Job: close the rear of a servo motor, carry the rear bearing and give the encoder and its cover a seat. Zero is the housing's rear end; plus is rearward.

Housing: 161 H7 register, 8 deep; eight M8 threads on a 185 circle, 14 degrees either side of the diagonals; outline 177 across the flats, which are 111 wide, with a 171 barrel between them. Bearing: 62 x 16, from -15 to +1, in a steel sleeve 67.1 across and 18 long that ends at +3.5. A wave spring behind the ring needs 2.5 mm and pushes with 110 N. The shaft goes on through, 20 across. Encoder: sprung wings 83 across at +16, two M4 screws on a 74 circle, level with the axis, 7.6 deep. Encoder cover: rim 105 across at +10, bore 94.3, four M4 screws in ears 12 wide on the diagonals of a 116 circle. Leads inside reach -19.

The bearing brings 500 N, at up to 100 °C. Both joints must be tight against coolant. 5,000 a year.

With 500 N to carry, this can be a thin ribbed plate. It is die cast in A380, turned from both sides, drilled and painted. The rim is 10 mm thick and stands 0.5 proud of the housing all round. Inside the rim a field sunk 4 mm leaves a 4 mm web, and eight ribs run from the bearing boss to the spigot.

The boss is bored 67, so the sleeve sits 0.1 tight and holds when warm. The floor at +3.5 leaves the spring its 2.5 mm.

A rear spigot, 94.2 across and 6 long, centres the cover; both spigots have O-ring grooves. Inside it, a well 7 deep lies under the encoder, between two lands at +16 for the wings. Their M4 holes are drilled 11 deep, to +5, which is 1 mm past the 3 mm web under the well and would leave a skin of only 0.4 mm at the foot of the bearing boss. Small lugs beside the bearing boss carry the metal on to +4.

The part in CadQuery (millimetres):

```python
"""Rear shield. z = 0 is the motor's mounting face: the brief's zero, the housing's rear end, is z = 222 (REAR_Z). +z runs rearward, y is up."""

from math import cos, hypot, radians, sin, tan
import cadquery as cq

STOCK = 0.6  # machining stock on the die castings
OUTER_DRAFT, INNER_DRAFT = 1.2, 2
CORING_DRAFT, POCKET_DRAFT = 3, 4
CAST_FILLET, ROOT_FILLET = 1.5, 0.8
LEAD_IN = 0.5
SPIGOT_PLAY = 0.1  # the covers
REGISTER_PLAY = 0.02  # the shields centre the rotor, H7/h7
DRILL_POINT = 140
PITCH = {3: 0.5, 4: 0.7, 6: 1, 8: 1.25, 12: 1.75}
TAP_DRILL = {3: 2.5, 4: 3.3, 8: 6.8, 12: 10.2}
CLEARANCE = {3: 3.4, 4: 4.5, 8: 9}
PILOT_PIN_D, PILOT_PIN_L = 3.2, 9  # cored lead for M4
CORD_GROOVE_W = 2.65
CORD_GROOVE_DEPTH = 1.5
FLANGE_T = 18
BODY_SCREW_PCD = 185
BODY_SCREW_SPREAD = 14  # degrees each side of the diagonals
BODY_CBORE_D = 14
SHIELD_WALL = 4.5
REGISTER_D = 161  # where the shields centre in the housing
SPIGOT_L, SPIGOT_ID, SPIGOT_GROOVE_AT = 7, 152, 2
SHIELD_RIB_W = 2.5
LUG_BOSS_D = 8
REAR_BEARING = (30, 62, 16, 9.5, 9)  # 6206
REAR_BEARING_Z = 207
REAR_LINER_D = 67
WAVE_GAP = 2.5
REAR_FLOOR_Z = REAR_BEARING_Z + REAR_BEARING[2] + WAVE_GAP
BODY, BODY_L = 177, 204
BLOCK_W = 111
BARREL_D = 171
REAR_Z = FLANGE_T + BODY_L
REAR_T, REAR_PROUD, REAR_CORNER_R = 10, 0.5, 2.5
REAR_CBORE_DEPTH = 5
REAR_BOSS_D, REAR_HOLE_D = 76, 22
REAR_RIBS, REAR_RIB_SUNK = 8, 3
FIELD_DEPTH, FIELD_RIM, FIELD_BOSS_D = 4, 2.5, 18  # the sunken field on the back
WELL_DEPTH = 7  # under the encoder
BACK_Z = REAR_Z + REAR_T
HOOD_RING, HOOD_GROOVE_DEPTH = 91, 1.65  # a greased O-ring, lightly squeezed: the cover comes off by hand
HOOD_BORE = HOOD_RING + 2 * HOOD_GROOVE_DEPTH
HOOD_RIM_D = 105
HOOD_SPIGOT_L, HOOD_SPIGOT_ID, HOOD_GROOVE_AT = 6, 84, 1.5
HOOD_SCREW_PCD, HOOD_EAR_D = 116, 12
HOOD_THREAD, HOOD_LUG_Z = 9.5, REAR_Z - 3
ENCODER_Z = BACK_Z + HOOD_SPIGOT_L
WING_SCREWS, WING_LUG_W, WING_THREAD = 74, 11, 9
WING_LUG_Z = REAR_Z + 4  # beside the bearing boss, round the ends of the mount screws' holes


def polar(r, angle):
    return (r * cos(radians(angle)), r * sin(radians(angle)))


def lean(depth, angle):
    """How far a drafted wall moves over that depth."""
    return depth * tan(radians(angle))


def circle_of(count, d, start=0):
    return [polar(d / 2, start + k * 360 / count) for k in range(count)]


BODY_SCREWS = [polar(BODY_SCREW_PCD / 2, corner + side * BODY_SCREW_SPREAD) for corner in (45, 135, 225, 315) for side in (-1, 1)]
HOOD_HOLES = circle_of(4, HOOD_SCREW_PCD, 45)
WING_HOLES = circle_of(2, WING_SCREWS)


def outline(points, plane=cq.Plane.named("XZ")):
    """A closed face through the points; a third number rounds that corner."""
    face = cq.Face.makeFromWires(cq.Wire.makePolygon([plane.toWorldCoords(p[:2]) for p in points], close=True))
    for radius in {p[2] for p in points if len(p) == 3}:
        corners = [plane.toWorldCoords(p[:2]) for p in points if p[2:] == (radius,)]
        face = face.fillet2D(radius, [v for v in face.Vertices() if any((v.Center() - c).Length < 0.001 for c in corners)])
    return cq.Workplane(plane).add(face)


def turned(points):
    """The half section, turned about the z axis."""
    return outline(points).revolve(360, (0, 0, 0), (0, 1, 0))


def placed(body, points, z=0):
    """A copy of the body at each of the points."""
    return cq.Workplane("XY", origin=(0, 0, z)).pushPoints(points).eachpoint(lambda loc: body.val().moved(loc))


def drill_depth(size, thread):
    return thread + 2 * PITCH[size]


def point_length(d):
    return d / 2 / tan(radians(DRILL_POINT / 2))


def tapped_hole(size, thread):
    """The room of a blind tapped hole that runs from z = 0 toward -z."""
    core, depth = TAP_DRILL[size], drill_depth(size, thread)
    return turned([(0, 0), (size / 2, 0), (size / 2, -thread), (core / 2, -thread), (core / 2, -depth), (0, -depth - point_length(core))])


def cored_hole(d, z0, z1, draft=INNER_DRAFT):
    """The room of a core pin that is d across at z0 and tapers toward z1."""
    return turned([(0, z0), (d / 2, z0), (d / 2 - lean(abs(z1 - z0), draft), z1), (0, z1)])


def boss(d, z0, z1):
    """A cast boss with a rounded top, d across at z1, whose foot is at z0."""
    return turned([(0, z0), (d / 2 + lean(abs(z1 - z0), INNER_DRAFT), z0), (d / 2, z1, 1), (0, z1)])


def rib(width, r0, r1, foot, top, draft=INNER_DRAFT):
    """A radial rib along x with drafted flanks and a rounded crest."""
    root = width / 2 + lean(abs(top - foot), draft)
    section = [(-root, foot), (root, foot), (width / 2, top, 1), (-width / 2, top, 1)]
    return outline(section, cq.Plane.named("YZ", (r0, 0, 0))).extrude(r1 - r0)


def spigot(d, play, root, length, groove_at, way, depth=CORD_GROOVE_DEPTH):
    """Half section of a spigot with its O-ring groove, from its root to its tip."""
    r, floor = (d - play) / 2, d / 2 - depth
    steps = [(r, 0), (r, groove_at), (floor, groove_at), (floor, groove_at + CORD_GROOVE_W), (r, groove_at + CORD_GROOVE_W), (r, length - LEAD_IN), (r - LEAD_IN, length)]
    return [(radius, root + way * along) for radius, along in steps]


def cross_section(proud, corner_r):
    """The body's outline: a barrel between four flat sides, with a channel along each corner."""
    section = (
        cq.Sketch()
        .rect(BODY + 2 * proud, BLOCK_W + 2 * proud)
        .rect(BLOCK_W + 2 * proud, BODY + 2 * proud)
        .circle(BARREL_D / 2 + proud)
        .clean()
    )
    if corner_r:
        section = section.vertices().fillet(corner_r).reset()
    return section


def rear_field(inset):
    """The sunken field between the rear shield's rim and the seat of the encoder cover."""
    field = (
        cross_section(REAR_PROUD - FIELD_RIM - inset, 0)
        .push(BODY_SCREWS)
        .circle(FIELD_BOSS_D / 2 + inset, mode="s")
        .reset()
        .clean()
    )
    face = max(field.faces().vals(), key=lambda f: f.Area())
    return face.fillet2D(1, face.Vertices())


def encoder_well(inset):
    """The room inside the cover's spigot, between the two lugs that carry the encoder's wings."""
    well = (
        cq.Sketch()
        .circle(HOOD_SPIGOT_ID / 2 - inset)
        .push([(WING_SCREWS, 0), (-WING_SCREWS, 0)])
        .slot(WING_SCREWS, WING_LUG_W + 2 * inset, mode="s")
        .reset()
        .clean()
    )
    face = max(well.faces().vals(), key=lambda f: f.Area())
    return face.fillet2D(CAST_FILLET, [v for v in face.Vertices() if abs(v.X) > WING_SCREWS / 2 + 1])


def pocket(section, top, floor):
    """The room of a drafted pocket whose section is given by its inset."""
    levels = [(0, top), (lean(top - floor, POCKET_DRAFT), floor)]
    wires = [section(inset).moved(cq.Location((0, 0, z))).outerWire() for inset, z in levels]
    return cq.Workplane(obj=cq.Solid.makeLoft(wires, True))


def lies_on(edge, body):
    """Whether the middle of the edge is on the body's surface."""
    middle = cq.Vertex.makeVertex(*edge.positionAt(0.5).toTuple())
    return any(shell.distance(middle) < 0.001 for shell in body.shells().vals())


def rear_shield_casting():
    face, back, field = REAR_Z - STOCK, BACK_Z + STOCK, BACK_Z - FIELD_DEPTH
    web, hub_web = field - FIELD_DEPTH, BACK_Z - FIELD_DEPTH
    spigot_end, hood, register_r, seat = REAR_Z - SPIGOT_L, HOOD_BORE / 2 + STOCK, REGISTER_D / 2 + STOCK, HOOD_RIM_D / 2 + 0.5
    casting = (
        cq.Workplane("XY", origin=(0, 0, face))
        .placeSketch(cross_section(REAR_PROUD, REAR_CORNER_R))
        .extrude(back - face, taper=OUTER_DRAFT)
        .cut(pocket(rear_field, back, field))
    )
    # housing spigot, bearing boss, and the seat and spigot for the encoder cover
    step = seat - SHIELD_WALL + 1
    casting = casting.union(turned([
        (0, REAR_BEARING_Z), (REAR_BOSS_D / 2 + 1, REAR_BEARING_Z), (SPIGOT_ID / 2 - 1, spigot_end), (register_r - lean(SPIGOT_L, INNER_DRAFT), spigot_end),
        (register_r, face), (register_r, field), (seat + lean(back - field, POCKET_DRAFT), field, 1), (seat, back), (hood, back),
        (hood - lean(HOOD_SPIGOT_L, INNER_DRAFT), ENCODER_Z), (0, ENCODER_Z),
    ]))
    casting = casting.cut(pocket(encoder_well, ENCODER_Z, ENCODER_Z - WELL_DEPTH))
    casting = casting.cut(turned([
        (REAR_BOSS_D / 2, REAR_BEARING_Z), (REAR_BOSS_D / 2 + lean(hub_web - REAR_BEARING_Z, INNER_DRAFT), hub_web, CAST_FILLET),
        (step - lean(hub_web - web, POCKET_DRAFT), hub_web, CAST_FILLET), (step, web, CAST_FILLET),
        (SPIGOT_ID / 2 - lean(web - spigot_end, POCKET_DRAFT), web, CAST_FILLET), (SPIGOT_ID / 2, spigot_end), (SPIGOT_ID / 2, REAR_BEARING_Z),
    ]))
    radial_rib = rib(SHIELD_RIB_W, REAR_BOSS_D / 2, SPIGOT_ID / 2 + 1, hub_web, spigot_end + REAR_RIB_SUNK, CORING_DRAFT)
    for k in range(REAR_RIBS):
        casting = casting.union(radial_rib.rotate((0, 0, 0), (0, 0, 1), (180 + k * 360) / REAR_RIBS))
    casting = (
        casting
        .union(placed(boss(LUG_BOSS_D, web + 1, HOOD_LUG_Z), HOOD_HOLES))
        .union(placed(cored_hole(HOOD_EAR_D, field - 1, back, POCKET_DRAFT), HOOD_HOLES))
        .cut(placed(cored_hole(PILOT_PIN_D, back, back - PILOT_PIN_L), HOOD_HOLES))
    )
    # the wing screws' bosses, filleted where they meet the hub
    hub, lugs = casting, placed(boss(LUG_BOSS_D, hub_web + 1, WING_LUG_Z), WING_HOLES)
    casting = hub.union(lugs).edges().filter(lambda e: lies_on(e, lugs) and lies_on(e, hub)).fillet(ROOT_FILLET)
    return (
        casting
        .cut(placed(cored_hole(PILOT_PIN_D, ENCODER_Z, ENCODER_Z - PILOT_PIN_L), WING_HOLES))
        .cut(placed(cored_hole(BODY_CBORE_D - 2 * STOCK, back, back - REAR_CBORE_DEPTH, POCKET_DRAFT), BODY_SCREWS))
        .cut(placed(cored_hole(CLEARANCE[8] - STOCK, back - REAR_CBORE_DEPTH, face, POCKET_DRAFT), BODY_SCREWS))
        .cut(cored_hole(REAR_LINER_D - STOCK, REAR_BEARING_Z, REAR_FLOOR_Z - STOCK))
        .cut(cored_hole(REAR_HOLE_D, REAR_FLOOR_Z - STOCK, BACK_Z, POCKET_DRAFT))
    )


REAR_BORE = [(REAR_LINER_D / 2 + LEAD_IN, REAR_BEARING_Z), (REAR_LINER_D / 2, REAR_BEARING_Z + LEAD_IN), (REAR_LINER_D / 2, REAR_FLOOR_Z), (0, REAR_FLOOR_Z)]
REAR_SPIGOT = spigot(REGISTER_D, REGISTER_PLAY, REAR_Z, SPIGOT_L, SPIGOT_GROOVE_AT, -1)
HOOD_SPIGOT = spigot(HOOD_BORE, SPIGOT_PLAY, BACK_Z, HOOD_SPIGOT_L, HOOD_GROOVE_AT, 1, HOOD_GROOVE_DEPTH)
REAR_RIM_R = hypot(BODY, BLOCK_W) / 2 + 2

shield = (
    rear_shield_casting()
    .cut(turned([(0, REAR_BEARING_Z), *REAR_BORE]))
    .cut(turned([(REAR_RIM_R, REAR_Z), *REAR_SPIGOT, (REAR_RIM_R, REAR_Z - SPIGOT_L)]))
    .cut(turned([(REAR_RIM_R, BACK_Z), *HOOD_SPIGOT, (REAR_RIM_R, ENCODER_Z)]))
    .copyWorkplane(cq.Workplane("XY", origin=(0, 0, BACK_Z)))
    .pushPoints(BODY_SCREWS)
    .cboreHole(CLEARANCE[8], BODY_CBORE_D, REAR_CBORE_DEPTH, REAR_T)
    .cut(placed(tapped_hole(4, HOOD_THREAD), HOOD_HOLES, BACK_Z))
    .cut(placed(tapped_hole(4, WING_THREAD), WING_HOLES, ENCODER_Z))
)

result = shield
```
